We need a plate that holds the rear bearing of a small motor's rotor (66 g, 6,560 rpm) and takes the screws of the drive board behind it. Zero is the face that it rests on in the aluminium housing, measured forwards. The housing centres it in a 42 mm register, 0.7 deep.

The bearing is 10 x 19 x 5, from 3.2 to 8.2; its outer ring slides, pushed forwards by a wave washer of 15.6 x 18.6 in the 0.8 mm behind it. An encoder disc of 29 mm turns between -0.4 and 1.2, and its 12.4 mm hub runs forwards to the bearing. Rotor magnets turn from 3.7 on, outside 35 mm, and the hub's disc from 8.9.

Five M2 screws arrive from behind on a 35 mm circle, at 54, 126, 198, 270 and 342°, and reach up to 3.1. A 2.5 mm dowel on the same circle, at 248° seen from the front, clocks the plate. We need 5,000 a year. Temperatures reach about 100 °C.

Aluminium 6061 expands with the housing, so the register keeps its fit when warm. The plate is turned, then drilled, tapped and reamed.

Its flange is 41.98 mm across and 3.3 mm thick. That covers the longest screw, which ends 0.2 mm below the surface, and still clears the magnets by 0.4 mm. The M2 threads are cut straight into it.

A 22.5 mm boss rises to 8.2 mm and encloses the whole width of the bearing. Its seat is 19.02 mm, loose enough for the outer ring to slide under the washer's preload. Behind the seat a lip with a 15.8 mm bore backs the washer and lets the disc's hub through. From the rear, a 30 mm recess, 1.6 deep, gives the encoder disc 0.5 mm all round and 0.4 in front. The dowel is pressed into a 2.48 mm hole.

The model, in OpenSCAD:

```openscad
// Rear bearing plate.

$fn = 96;

EDGE = 0.3;  // lead-in chamfer
SLIP = 0.02;
PRESS = 0.02;
ROTOR_BEARING = [10, 19, 5, 12.9, 13.3];  // 6800 with rubber seals, front and rear
REAR_Z = 8;
FLOOR_T = 1.6;
FLOOR_BORE = 30;
REGISTER_D = 42;
REGISTER_DEPTH = 0.7;
SCREW_CIRCLE = 35;
SCREW_D = 2;
BOARD_SCREWS = [126, 270];
COVER_SCREWS = [54, 198, 342];
PLATE_PIN_D = 2.5;
PLATE_PIN_AT = 248;
FLOOR_Z = REAR_Z + FLOOR_T;
REGISTER_Z = FLOOR_Z - REGISTER_DEPTH;
PLATE_BOSS_D = 22.5;
REAR_PLATE_T = 3.3;
REAR_LIP_D = 15.8;
REAR_LIP_Z = 10.5;
WAVE_Z = 11.3;
WAVE_H = 0.8;
REAR_BEARING_Z = WAVE_Z + WAVE_H;

ROTOR_SEAT_D = ROTOR_BEARING[1] + SLIP;
REAR_BEARING_TOP_Z = REAR_BEARING_Z + ROTOR_BEARING[2];
REAR_PLATE_H = REAR_BEARING_TOP_Z - REGISTER_Z;
REGISTER_EDGE = 0.2;
eps = 0.01;

// Half section of the turned piece, as (radius, z) points.
module section() {
    register_r = (REGISTER_D - SLIP) / 2;
    boss_r = PLATE_BOSS_D / 2;
    seat_r = ROTOR_SEAT_D / 2;
    lip_r = REAR_LIP_D / 2;

    polygon([
        [FLOOR_BORE / 2, 0],
        [register_r - REGISTER_EDGE, 0],
        [register_r, REGISTER_EDGE],
        [register_r, REAR_PLATE_T - EDGE],
        [register_r - EDGE, REAR_PLATE_T],
        [boss_r, REAR_PLATE_T],
        [boss_r, REAR_PLATE_H - EDGE],
        [boss_r - EDGE, REAR_PLATE_H],
        [seat_r + EDGE, REAR_PLATE_H],
        [seat_r, REAR_PLATE_H - EDGE],
        [seat_r, WAVE_Z - REGISTER_Z],
        [lip_r, WAVE_Z - REGISTER_Z],
        [lip_r, REAR_LIP_Z - REGISTER_Z],
        [FLOOR_BORE / 2, REAR_LIP_Z - REGISTER_Z]
    ]);
}

module hole(d, angle) {
    rotate([0, 0, angle])
        translate([SCREW_CIRCLE / 2, 0, -eps])
            cylinder(d = d, h = REAR_PLATE_T + 2 * eps);
}

difference() {
    rotate_extrude() section();
    for (a = concat(BOARD_SCREWS, COVER_SCREWS))
        hole(SCREW_D, a);  // M2
    hole(PLATE_PIN_D - PRESS, PLATE_PIN_AT);
}
```
